This is the front cutting blade of one-hand sheet-metal snips. Datum: pivot axis at (0, 0), jaws toward −x, rubbing face at z = 0.

- Cut 0.9 mm mild steel over at least 65 mm, clean to the tip, against a plain-edged blade of the same profile turned over about the x axis. The sheet must not slide out.
- Turn on an 8.4 mm bolt shank, 18.5° from shut to open.
- A 5.88 mm screw at (54, 12.5) pulls the tail, which runs in a gap 5.9 mm wide.
- Clear the other handle's ear, radius 8 mm about (23, −1); it moves back as the jaws open.
- Clear the return spring's coil, 16.8 mm across about (26.7, 0), which reaches up to z = 4.1; it moves back with the ear.
- Stop the own handle at full opening: its front end then stands at x = 49.3, above y = 22.
- Stop the other handle's edge just past shut, near (52.6, 3.1), with a face falling 8.5° toward the rear.
- Loads: 560 N at the tip when cutting; up to 1,900 N at the tail in a hard squeeze.
- 50,000 a year.

A long edge that shears to its tip needs hardness and an accurate face. I use O1 tool steel, blanked from 6 mm plate, drilled, hardened to 57 HRC and ground to 5.8 mm, with the jaw at 5.3 mm.

The edge is a shallow arc, so it still crosses its partner at an angle near the tip. From x = −25 the inner face leans toward the other blade, by 0.1 mm at the tip, which keeps the edges rubbing. A 75° land shears, and a 34° bevel behind it gives the sheet room. Teeth of 2 mm pitch and 0.5 mm depth grip the sheet.

The throat has a 5 mm radius. An 8.8 mm notch, arched on toward the rear, clears the ear and the spring's coil and leaves the tail 13.9 mm high at its weakest: 1,900 × 36 / 187 mm³ ≈ 370 MPa. A shoulder at x = 49.3 and an 8 mm flat under the tail hole are the two stops. The bore is 8.5 mm and the tail hole 6 mm.

The part in CadQuery (millimetres):

```python
"""Blade."""

import math
import cadquery as cq

TAIL_X, TAIL_Y = 54, 12.5  # tail screws
PIVOT_HOLE = 8.5
LINK_HOLE = 6
PLATE_T, BLADE_T, JAW_T = 6, 5.8, 5.3  # as blanked, and as ground
INNER_STOCK = PLATE_T - BLADE_T
SET_FROM, JAW_SET = -25, 0.1  # from here each jaw leans toward the other, by so much at its tip: the edges rub with 13 to 40 N where they cross
EDGE = (-20.5, 3), (-55, 3.7), (-100.5, 1)
JAW_BACK = (-100.5, -2.4), (-58, -11.2), (-12, -16.5)
SHOULDER_X, ROOT_R = 49.3, 0.6  # opening ends when the front of the handle's back meets this shoulder
TAIL_BACK = (SHOULDER_X, 23.8), (14, 21), EDGE[0]
TAIL_CREST = (55.5, 21.7), (SHOULDER_X, 22.1)  # from inside the handle to the shoulder's root
TIP, THROAT_R, BOSS_R, HEEL_R = (-102, -0.7), 5, 14.2, 36
JAW_ROUND, TAIL_ROUND, CREST_ROUND = 1.5, 2, 3
NOTCH_R, TAIL_WAIST = 8.8, (36, 9.5)
TAIL_R, STOP_L, STOP_SLANT = 9.5, 8, 8.5  # closing ends when this flat on the tail meets the other handle's cheek
BEVEL_Z, BEVEL_ANGLE, LAND_ANGLE = 1.5, 34, 75  # the relief bevel, and under it the steep land that shears
BEVEL_FROM, LAND_FROM, WHEEL_R, LAND_TILT = 5.5, 3.5, 1, 20  # so far from the throat each starts to run out, in the cone of its wheel
TEETH, TOOTH_PITCH, TOOTH_DEPTH = 36, 2, 0.5  # on the front blade; the rear edge is plain
BLEND_AT, BLEND_SLANT, BLEND_ANGLE = (-14, -8.5), 38, 10  # where the jaw's face rises to the boss


def tan(degrees):
    return math.tan(math.radians(degrees))


def polar(length, degrees):
    return cq.Vector(length * math.cos(math.radians(degrees)), length * math.sin(math.radians(degrees)), 0)


def blade_outline():
    tail = cq.Vector(TAIL_X, TAIL_Y, 0)
    toe, heel = (tail + polar(TAIL_R, -90 - STOP_SLANT) + polar(u, -STOP_SLANT) for u in (-STOP_L / 2, STOP_L / 2))
    notch, chin = (BOSS_R + NOTCH_R, NOTCH_R), polar(BOSS_R, -75)
    outline = (
        cq.Workplane("XY")
        .moveTo(*EDGE[0])
        .threePointArc(*EDGE[1:])
        .threePointArc(TIP, JAW_BACK[0])
        .threePointArc(*JAW_BACK[1:])
        .radiusArc(chin, -HEEL_R)
        .radiusArc((BOSS_R, 0), -BOSS_R)
        .radiusArc(notch, NOTCH_R)
        .threePointArc(TAIL_WAIST, toe)
        .lineTo(heel.x, heel.y)
        .threePointArc(tail + cq.Vector(TAIL_R, 0, 0), TAIL_CREST[0])
        .lineTo(*TAIL_CREST[1])
        .lineTo(*TAIL_BACK[0])
        .threePointArc(*TAIL_BACK[1:])
        .close()
    )
    return (
        cq.Sketch()
        .face(outline.val())
        .vertices(cq.selectors.NearestToPointSelector((*EDGE[0], 0)))
        .fillet(THROAT_R)
        .reset()
        .vertices(cq.selectors.NearestToPointSelector((*TAIL_CREST[1], 0)))
        .fillet(ROOT_R)
        .reset()
    )


def wheel_path(arc, before, after):
    """An arc of the outline, drawn on past its ends by so many millimetres."""
    edge = cq.Edge.makeThreePointArc(*(cq.Vector(*point) for point in arc))
    centre, radius = edge.arcCenter(), edge.radius()
    start, end = edge.startPoint() - centre, edge.endPoint() - centre
    turn = math.copysign(math.degrees(1 / radius), start.cross(end).z)

    def turned(spoke, degrees):
        return centre + polar(radius, math.degrees(math.atan2(spoke.y, spoke.x)) + degrees)

    return cq.Edge.makeThreePointArc(turned(start, -before * turn), edge.positionAt(0.5), turned(end, after * turn))


def across(path):
    """The plane across the start of a path: x points left, into the metal, and y up."""
    along = path.tangentAt(0)
    return cq.Plane(path.startPoint(), cq.Vector(0, 0, 1).cross(along), along)


BEVEL_PATH, LAND_PATH = wheel_path(EDGE, -BEVEL_FROM, 4), wheel_path(EDGE, -LAND_FROM, 4)  # from the throat out past the tip
CREST_PATH = cq.Edge.makeLine(cq.Vector(*TAIL_CREST[0]) * 2 - cq.Vector(*TAIL_CREST[1]), cq.Vector(*TAIL_CREST[1]))
ROUNDED_BACKS = [(wheel_path(JAW_BACK, 4, 16), JAW_T, JAW_ROUND), (wheel_path(TAIL_BACK, 1.2, 1.2), BLADE_T, TAIL_ROUND),
                 (CREST_PATH, BLADE_T, CREST_ROUND)]
SET_SLOPE = JAW_SET / (SET_FROM - TIP[0])


def plain_blade():
    """What both blades share: outline, tail hole, set, rounded backs, bevel and land."""
    step = BLADE_T - JAW_T
    outline = blade_outline().push([(TAIL_X, TAIL_Y)]).circle(LINK_HOLE / 2, mode="s").reset()
    blade = cq.Workplane("XY", origin=(0, 0, -INNER_STOCK)).placeSketch(outline).extrude(PLATE_T)

    # Inner face, with the jaw's set
    blade = blade.cut(
        cq.Workplane("XZ")
        .polyline([(100, 0), (SET_FROM, 0), (SET_FROM - 100, -100 * SET_SLOPE), (SET_FROM - 100, -1), (100, -1)])
        .close()
        .extrude(50, both=True)
    )

    # Jaw face, and its blend into the boss
    blade = blade.cut(
        cq.Workplane(cq.Plane(cq.Vector(*BLEND_AT, JAW_T), polar(1, 90 - BLEND_SLANT), polar(1, -BLEND_SLANT)))
        .polyline([(-100, 0), (0, 0), (2 * step / tan(BLEND_ANGLE), 2 * step), (-100, 2 * step)])
        .close()
        .extrude(100, both=True)
    )

    # Rounded backs
    for path, top, radius in ROUNDED_BACKS:
        x, y = radius - 0.02, top - radius + 0.02
        blade = blade.cut(
            cq.Workplane(across(path))
            .moveTo(x - radius, y)
            .lineTo(x - radius - 1, y)
            .lineTo(x - radius - 1, y + radius + 1)
            .lineTo(x, y + radius + 1)
            .lineTo(x, y + radius)
            .radiusArc((x - radius, y), -radius)
            .close()
            .sweep(path)
        )

    # Relief bevel and land; toward the throat each runs out in the wheel's cone
    for path, z, angle, tilt in ((BEVEL_PATH, BEVEL_Z, BEVEL_ANGLE, 0), (LAND_PATH, -INNER_STOCK, LAND_ANGLE, LAND_TILT)):
        wheel = cq.Workplane(across(path)).transformed(rotate=(0, 0, tilt), offset=(0, z, 0))
        profile = [(-WHEEL_R, 0), (0, 0), (PLATE_T / tan(angle - tilt), PLATE_T), (-WHEEL_R, PLATE_T)]
        blade = blade.cut(wheel.polyline(profile).close().sweep(path))
        blade = blade.cut(wheel.polyline(profile).close().revolve(180, (-WHEEL_R, 0), (-WHEEL_R, 1)))
    return blade


def serration():
    """The teeth from the throat to the tip: crests on the edge's arc, gullets inside it."""
    return [BEVEL_PATH.positionAt(k * TOOTH_PITCH / 2 / BEVEL_PATH.Length())
            + cq.Vector(0, -TOOTH_DEPTH if k % 2 else 0.02, -INNER_STOCK) for k in range(2 * TEETH + 1)]


teeth = serration()
lean = cq.Vector(0, -1, tan(LAND_ANGLE)).normalized()
gullets = cq.Wire.makePolygon([teeth[0] + cq.Vector(0, 4, 0), teeth[-1] + cq.Vector(0, 6, 0), *teeth[::-1]], close=True)
blade = (
    plain_blade()
    .cut(cq.Workplane("XY").circle(PIVOT_HOLE / 2).extrude(2 * PLATE_T, both=True))
    .cut(cq.Workplane(obj=cq.Solid.extrudeLinear(cq.Face.makeFromWires(gullets), lean * PLATE_T)))
)

result = blade
```
